- Ring at the rear end of a servo motor's rotor, where weight is added to balance it. The rotor weighs about 5.1 kg, turns at 3000 rpm and must reach G2.5, shared between two such planes.
- Datum: the rear face of the rotor core. The ring lies against it, on a 36 mm shaft seat that keeps its full size for 4 mm and ends at 5.5 mm.
- Magnets reach from 62.6 to 69.6 mm diameter and end 0.15 mm short of the datum.
- The rotor is slid through a 72 mm bore.
- Up to 100 °C. The ring must not work loose.
- Correction has to be quick and reversible at the balancing machine.
- 2,000 a year.

G2.5 at 314 rad/s allows 2.5 / 314 x 5.1 kg = 41 g mm, about 20 g mm in each plane. An M5 x 5 set screw weighs about 0.5 g and at 28 mm radius adds about 14 g mm, so one screw is a sensible step. Twelve tapped holes on a 56 mm circle give a place every 30°, and a screw comes out as easily as it goes in. Thread locker of a grade that hand tools undo holds each screw. It is set flush and not tightened against the core, which could push the ring off its seat.

The ring covers most of the magnets' ends. Steel there would short part of their flux, so I turn it from 6061-T6 bar. At 68 mm it clears the 72 mm bore by 2 mm all round and leaves 3.5 mm of metal outside the threads. It is 5 mm thick, which fits the seat and the screw.

The bore is 0.08 mm under the shaft. Aluminium outgrows steel by about 0.033 mm at 100 °C on this diameter, so some 0.047 mm of grip remains and no fastener is needed.

CAD program (build123d, mm):

```python
"""Balance plate."""

import math
from build123d import *

LEAD_IN = 0.5
CORE_SEAT_D = 36
BALANCE_D, BALANCE_T, BALANCE_PRESS = 68, 5, 0.08
BALANCE_SCREW, BALANCE_CIRCLE, BALANCE_PLACES = 5, 56, 12  # 14 g mm a screw, up to 54 a plate; grade G2.5 allows 20 a plate


def polar(radius, angle):
    return radius * math.cos(math.radians(angle)), radius * math.sin(math.radians(angle))


def circle_of(diameter, count, start=0):
    return [polar(diameter / 2, start + 360 * k / count) for k in range(count)]


def down(z, places):
    """Where holes enter a face that looks toward +z."""
    return [Location((x, y, z)) for x, y in places]


def outline(corners, plane=Plane.XY):
    """A flat face through corners (u, v), or (u, v, radius) where they are rounded."""
    with BuildSketch(plane) as flat:
        with BuildLine():
            Polyline(*[c[:2] for c in corners], close=True)
        make_face()
        for u, v, radius in (c for c in corners if len(c) == 3):
            fillet(flat.vertices().sort_by_distance((u, v, 0))[0], radius)
    return flat.sketch


def section(corners):
    """Half the section (diameter, z) of a round piece, to revolve about Z."""
    return outline([(d / 2, *rest) for d, *rest in corners], Plane.XZ)


BALANCE_HOLES = circle_of(BALANCE_CIRCLE, BALANCE_PLACES)
seat = CORE_SEAT_D

bore, c = seat - BALANCE_PRESS, LEAD_IN
with BuildPart() as plate:
    revolve(section([(bore + 2 * c, 0), (BALANCE_D, 0), (BALANCE_D, BALANCE_T - c), (BALANCE_D - 2 * c, BALANCE_T), (bore + 2 * c, BALANCE_T), (bore, BALANCE_T - c), (bore, c)]), Axis.Z)
    with Locations(down(BALANCE_T, BALANCE_HOLES)):
        Hole(BALANCE_SCREW / 2, BALANCE_T)

result = plate.part
```
